In a ground-driven leaf sweeper, a small gear passes the turning of a wheel to a roller brush through a freewheel. The wheel's gear has 65 teeth of module 1.25, 20 degree pressure angle and 8 mm width, and the two axes are 55.6 mm apart. The small gear must sit round the freewheel, which is 22 mm in diameter and 9 mm wide, with a keyway 3 mm wide and 1 mm deep along its outer ring. It passes up to 0.35 N m at about 270 rpm, or 460 rpm at top speed, in dust and on wet leaves. Four are needed a year.

The axes' distance settles the teeth: 2 × 55.6 / 1.25 = 89 in all, less the wheel's 65, leaves 24. The pitch diameter is then 30 mm and the root 26.9 mm. With a 22.2 mm bore for the freewheel, 2.3 mm of wall remains under the teeth.

The tooth load is small: 0.35 N m / 15 mm = 23 N. The tooth is 2.0 mm thick at the root and 2.8 mm high, so with one tooth loaded at its tip over the 8 mm of contact, the root sees 6 × 23 × 2.8 / (8 × 2.0²) = about 12 MPa. Printed PA12, with a strength of about 48 MPa, bears that and runs without grease, which would only hold dust. Powder printing gives the teeth directly, so no gear cutter is needed. Each tooth is thinned by 0.2 mm, to keep play in the mesh despite the printed surface.

The freewheel is bonded in against a 1 mm lip, which makes the gear 10 mm wide. A rib 2.8 mm wide enters the keyway, so the torque doesn't depend on the adhesive alone.

CAD program (build123d, mm):

```python
"""Pinion. Its freewheel is bonded in against the lip, and keyed by a rib; z = 0 is the freewheel's inner face."""

import math
from build123d import *

MODULE = 1.25
PINION_TEETH = 24
FREEWHEEL, FREEWHEEL_KEY, PINION_LIP = (8, 22, 9), (3, 1), 1  # CSK8, one in each pinion; the keyway of its outer ring: width, depth
Z = Vector(0, 0, 1)
UP = (Align.CENTER, Align.CENTER, Align.MIN)
CUT = Mode.SUBTRACT


def spot(at, z=Z, x=None):
    """A place at a point, with its z and x the given ways."""
    return Plane(origin=at, z_dir=z, x_dir=x).location


def polar(r, degrees):
    return r * math.cos(math.radians(degrees)), r * math.sin(math.radians(degrees))


def boss(at, way, d, length, mode=Mode.ADD):
    with Locations(spot(at, way)):
        Cylinder(d / 2, length, align=UP, mode=mode)


def hole(at, way, d, deep):
    boss(at, way, d, deep, CUT)


def block(xs, ys, zs, mode=Mode.ADD):
    with Locations((sum(xs) / 2, sum(ys) / 2, sum(zs) / 2)):
        Box(abs(xs[1] - xs[0]), abs(ys[1] - ys[0]), abs(zs[1] - zs[0]), mode=mode)


def gear(teeth, play=0.2):
    """Involute teeth at 20 degrees, one of them on +x."""
    pitch = MODULE * teeth / 2
    base, root, tip = pitch * math.cos(math.radians(20)), pitch - 1.25 * MODULE, pitch + MODULE
    involute = lambda r: math.tan(math.acos(base / r)) - math.acos(base / r)
    half = lambda r: math.degrees((math.pi * MODULE / 2 - play) / (2 * pitch) + involute(pitch) - involute(max(r, base)))
    low = max(base, root + 0.2)
    with BuildSketch() as wheel:
        with BuildLine():
            for k in range(teeth):
                a = 360 * k / teeth
                for s in (-1, 1):
                    Line(polar(root, a + s * half(low)), polar(low, a + s * half(low)))
                    ThreePointArc(*(polar(r, a + s * half(r)) for r in (low, (low + tip) / 2, tip)))
                Line(polar(tip, a - half(tip)), polar(tip, a + half(tip)))
                Line(polar(root, a + half(low)), polar(root, a + 360 / teeth - half(low)))
        make_face()
    return wheel.sketch


(_, outside, width), (wide, deep) = FREEWHEEL, FREEWHEEL_KEY
with BuildPart() as pinion:
    extrude(Pos(0, 0, -PINION_LIP) * gear(PINION_TEETH), amount=PINION_LIP + width, dir=Z)
    hole((0, 0, 0), -Z, outside - 3, PINION_LIP)
    hole((0, 0, 0), Z, outside + 0.2, width)
    block((outside / 2 - deep + 0.1, outside / 2 + 0.5), (0.1 - wide / 2, wide / 2 - 0.1), (0, width))

result = pinion.part
```
